An encoder rides on the end of a motor shaft, and its body must be kept from turning without being forced sideways or endways. The shaft can shift by a few tenths of a millimetre along its axis. From that axis, the motor housing offers two M3 threads at x = ±24 mm in the plane z = 0. The encoder, 38 mm across, has two M2 threads at y = ±14 mm, in feet of 5 mm diameter that stand 0.8 mm out of its underside. An 8 mm shaft end passes through the middle. There is 63 mm of diameter to use, inside a rim of the housing that reaches up to z = 0, and 2.5 mm of depth under z = 0 for screw heads. It works at about 110 °C, and 30,000 motors a year take one each.

A flat leaf with two crossed sets of slender arms is stiff against turning, yet gives way along the shaft and, less easily, sideways, which is just what the encoder needs. It is blanked in one stroke from hard 301 strip 0.3 mm thick, so it needs no heat treatment.

The leaf is a frame of 49 x 42 mm with two round wings for the M3 screws. It measures 62.1 mm across its rounded corners, so it clears the housing's rim. Four arms run from the wings to the frame, and four more, at right angles to them, from the frame to the encoder's tabs. Each arm is 1 mm wide and 11.5 mm long. One bends with 12 x 190,000 x 0.00225 / 11.5³ = 3.4 N/mm. Four side by side, and two such sets in series, make about 7 N/mm along the shaft, so a shift of 0.2 mm loads the encoder with 1.4 N. Sideways, one set of four bends edgewise, with 12 x 190,000 x 0.025 / 11.5³ = 37 N/mm for each arm. Together they make 150 N/mm, so each 0.01 mm of run-out loads the encoder with 1.5 N.

The slots beside the arms are 1 mm wide. The tabs match the 5 mm feet, so the arms stay clear of the encoder. A 12 mm hole leaves 2 mm round the shaft.

The part in CadQuery (millimetres):

```python
"""Encoder spring. Four arms join its frame to the housing, and four across them to the encoder: stiff against turning, soft every other way."""

import cadquery as cq

CLEAR = {2: 2.4, 2.5: 2.9, 3: 3.4, 4: 4.3}
LEAF_T = 0.3
LEAF_H = 42
LEAF_HOLE = 12
LEAF_CORNER = 3
ARM_W, ARM_L, ARM_SLOT, WING_R, TAB_R = 1, 11.5, 1, 3.5, 2.5
WING_PITCH, LEAF_SCREW_PITCH = 48, 28
WING_SCREWS = [(side * WING_PITCH / 2, 0) for side in (1, -1)]
LEAF_SCREWS = [(0, side * LEAF_SCREW_PITCH / 2) for side in (1, -1)]


def leaf_blank():
    wings = cq.Workplane("XY").pushPoints(WING_SCREWS).circle(WING_R).extrude(LEAF_T)
    return (
        cq.Workplane("XY")
        .rect(WING_PITCH + ARM_W, LEAF_H)
        .extrude(LEAF_T)
        .edges("|Z")
        .fillet(LEAF_CORNER)
        .union(wings)
        .edges("|Z")
        .filter(lambda e: 1 < abs(e.Center().y) < WING_R + 0.1)
        .fillet(0.6)
    )


def arm_slot(pad_r):
    """The slot beside two arms that run along X from a screw's pad at the origin."""
    reach, edge = pad_r + ARM_L, ARM_W / 2
    bar = (
        cq.Workplane("XY")
        .center(0, edge + ARM_SLOT / 2)
        .rect(2 * reach, ARM_SLOT)
        .extrude(LEAF_T)
        .edges("|Z")
        .fillet(0.4)
    )
    below = cq.Workplane("XY").center(0, edge - reach).rect(2 * reach, 2 * reach).extrude(LEAF_T)
    pad = cq.Workplane("XY").circle(pad_r).extrude(LEAF_T)
    return (
        cq.Workplane("XY")
        .circle(pad_r + ARM_SLOT)
        .extrude(LEAF_T)
        .union(bar)
        .cut(below)
        .cut(pad)
        .edges("|Z")
        .filter(lambda e: 1 < abs(e.Center().x) < pad_r + 2 and e.Center().y < edge + ARM_SLOT + 0.01)
        .fillet(0.3)
    )


wing, tab = arm_slot(WING_R), arm_slot(TAB_R)

leaf = leaf_blank()
for angle in (0, 180):
    leaf = leaf.cut(wing.translate((0, -WING_PITCH / 2, 0)).rotate((0, 0, 0), (0, 0, 1), angle + 90))
    for x, y in LEAF_SCREWS:
        leaf = leaf.cut(tab.rotate((0, 0, 0), (0, 0, 1), angle).translate((x, y, 0)))

result = (
    leaf.faces(">Z")
    .workplane(origin=(0, 0, 0))
    .hole(LEAF_HOLE)
    .pushPoints(WING_SCREWS)
    .hole(CLEAR[3])
    .pushPoints(LEAF_SCREWS)
    .hole(CLEAR[2])
)
```
